Under the tail boom of an underwater vehicle runs a thin tube that pays out optical fibre, and below that a pylon holds the tail plane. Two hangers, 394 mm apart, carry both. We need twenty a year.

The boom is an aluminium 6061 channel, open downward and 152.4 mm wide; its two lower edges, each 6.35 mm thick, are the datum height. The tube is 12.7 mm outside and runs along the boom's middle, 68.2 mm below the edges. It must slide out aft when the fibre is changed, and stay put otherwise. The pylon is an upright 6061 plate, 15.9 mm thick, in the middle plane, with its top 84.2 mm below the edges.

The tail plane's 1,650 N, up or down, can put 1,100 N on one hanger. Foam stands 7 mm from the hanger's mid-plane on one side. Everything is in sea water.

Boom and pylon are both weldable 6061, so a T cut from 12.7 mm plate of the same alloy joins them directly. Half its thickness is 6.35 mm, inside the 7 mm to the foam. The 0.65 mm left is no room for a 5 mm weld bead under the channel's edge: the foam's upper edge needs an 8 mm bevel there before it is fitted.

The crossbar spans the full 152.4 mm and lands on both edges of the channel. It is 12 mm high. Each end carries 550 N, and where the 12 mm corner radius begins, 47 mm from the middle of the channel's edge, that bends it by 26 N m: 26,000 / 305 = 85 MPa, against 240 for the plate away from the welds.

The stem is 28 mm wide. Beside the tube's hole and the set screw's thread 7.5 x 12.7 + 7.5 x 6.7 = 145 mm2 remain, and 1,100 N pull them with 8 MPa. It ends level with the pylon's top, for the weld.

The hole is 13 mm, so the tube slides with 0.3 mm of play. An M6 thread from the stem's edge breaks into it for a set screw; loosening that frees the tube.

The model, in build123d:

```python
"""Fibre hanger. x to port, y aft, z up: the channel's lower edges lie at z = 324.2, the tube's axis at z = 256."""

from functools import cache
from typing import NamedTuple
from build123d import *

PLATE = 12.7
SPOOL_Z = 256
HANGER = (14, 12, 16)
BOOM_W = 152.4
BOOM_H = 50.8
BOOM_TOP = 375
PITCH = {3: 0.5, 4: 0.7, 5: 0.8, 6: 1, 8: 1.25, 10: 1.5, 12: 1.5, 20: 1.5, 24: 1.5}
PORT = Vector(1, 0, 0)
AFT = Vector(0, 1, 0)


def seat(at, out, across=None):
    """A place on a face: z points out of it."""
    return Plane(Vector(at), x_dir=across, z_dir=Vector(out)).location


def outline(*corners, on=Plane.XY):
    """A closed outline. A third number rounds its corner, or breaks it if it is negative."""
    with BuildSketch() as sketch:
        Polygon(*[corner[:2] for corner in corners], align=None)
        for a, b, *size in corners:
            if size and size[0]:
                vertex = sketch.vertices().sort_by_distance((a, b, 0))[0]
                fillet(vertex, size[0]) if size[0] > 0 else chamfer(vertex, -size[0])
    return on * sketch.sketch


class Bore(NamedTuple):
    kind: str
    at: Location
    size: float
    depth: float
    lead: float  # how far it starts above its seat, on a sloping face
    threaded: float = 0


HOLE_TABLE = []  # the holes of the pieces built so far, as a drawing lists them


def holes(places, entry, *profile):
    HOLE_TABLE.extend(Bore(entry[0], at, *entry[1:]) for at in places)
    tool = Solid.revolve(Face(Wire.make_polygon([(0, d / 2, z) for d, z in profile])), 360, Axis.Z)
    with Locations(*places):
        add(tool, mode=Mode.SUBTRACT)


def drill(places, d, depth, lead=0, kind="drill"):
    holes(places, (kind, d, depth, lead), (0, lead), (d, lead), (d, -depth), (0, -depth))


def tap_through(places, thread, depth, threaded=0):
    """threaded: the length of the thread, if the core hole runs on alone."""
    core = [(thread, -threaded), (thread - PITCH[thread], -threaded), (thread - PITCH[thread], -depth)] if threaded else [(thread, -depth)]
    holes(places, ("tap through", thread, depth, 0, threaded), (0, 0), (thread, 0), *core, (0, -depth))


@cache
def make_fibre_hanger():
    (stem, bar, below), top = HANGER, BOOM_TOP - BOOM_H
    half = [(BOOM_W / 2, top), (BOOM_W / 2, top - bar, 5), (stem, top - bar, 12), (stem, SPOOL_Z - below, 6)]
    with BuildPart() as hanger:
        extrude(outline(*half, *[(-x, *rest) for x, *rest in half[::-1]], on=Plane.XZ), PLATE / 2, both=True)
        drill([seat((0, PLATE / 2, SPOOL_Z), AFT)], 13, PLATE)
        tap_through([seat((stem, 0, SPOOL_Z), PORT)], 6, stem - 5)
    return hanger.part


result = make_fibre_hanger()
```
